This is the coloured trim on the outside of a toy's wheel, and it also stops the foam tyre from coming off. Four are used per toy, 400,000 a year. Depths are from the wheel's outer face.

- Wheel (black ABS): a lip 29.2 mm outside and 26.2 mm inside starts 2 mm deep. At 3.9 mm deep it meets a shoulder 31.2 mm across.
- Tyre: foam, 40 mm outside and 8 mm wide, stretched onto a 31.2 mm seat that runs from 2 to 5.4 mm deep. On the outside it has a recess 33 mm across and 2 mm deep.
- The spokes inside the lip must stay visible.
- The tyre is fitted first and this part after it, for good.
- It must look clean from outside and stand scuffs and landings.

Moulding the trim as its own piece gives the second colour without paint, and lets the tyre go on before its outer flange exists. ABS bonds well to the ABS wheel with cement.

The ring has two parts. A flange 33 mm across and 2 mm thick fills the tyre's recess and overlaps its seat by 0.9 mm all round, which holds the foam in. A sleeve behind it slips over the wheel's lip with 0.05 mm all round for cement. Outside, the sleeve is 31.2 mm, so it continues the wheel's rim as the tyre's seat.

The flange stops on the lip's front. The sleeve ends at 3.85 mm, just short of the shoulder, so the flange always seats first. Its end is bevelled to slide under the foam. The face slopes inward to a 26.2 mm opening that matches the lip and leaves the spokes in view. The gate is on the flange's outer edge, where the tyre hides it.

The model, in CadQuery:

```python
"""Rim ring. Cemented onto the wheel's lip; its flange keeps the tyre on."""

import cadquery as cq

RING_D, RING_BORE, RING_T, RING_SPIGOT, CEMENT = 33, 26.2, 2, 3.9, 0.05
RIM_D = 31.2
RIM_T = 1

seat, foot = RIM_D / 2 - RIM_T + CEMENT, CEMENT - RING_SPIGOT
ring = (
    cq.Workplane("XZ")
    .polyline([
        (RING_D / 2, 0),
        (RING_D / 2 - 0.5, 0),
        (RING_BORE / 2, 0.5 - RING_T),
        (RING_BORE / 2, -RING_T),
        (seat, -RING_T),
        (seat, foot),
        (RIM_D / 2 - 0.2, foot),
        (RIM_D / 2, foot + 0.3),
        (RIM_D / 2, -RING_T),
        (RING_D / 2, -RING_T),
    ])
    .close()
    .revolve(360, (0, 0, 0), (0, 1, 0))
)

result = ring
```
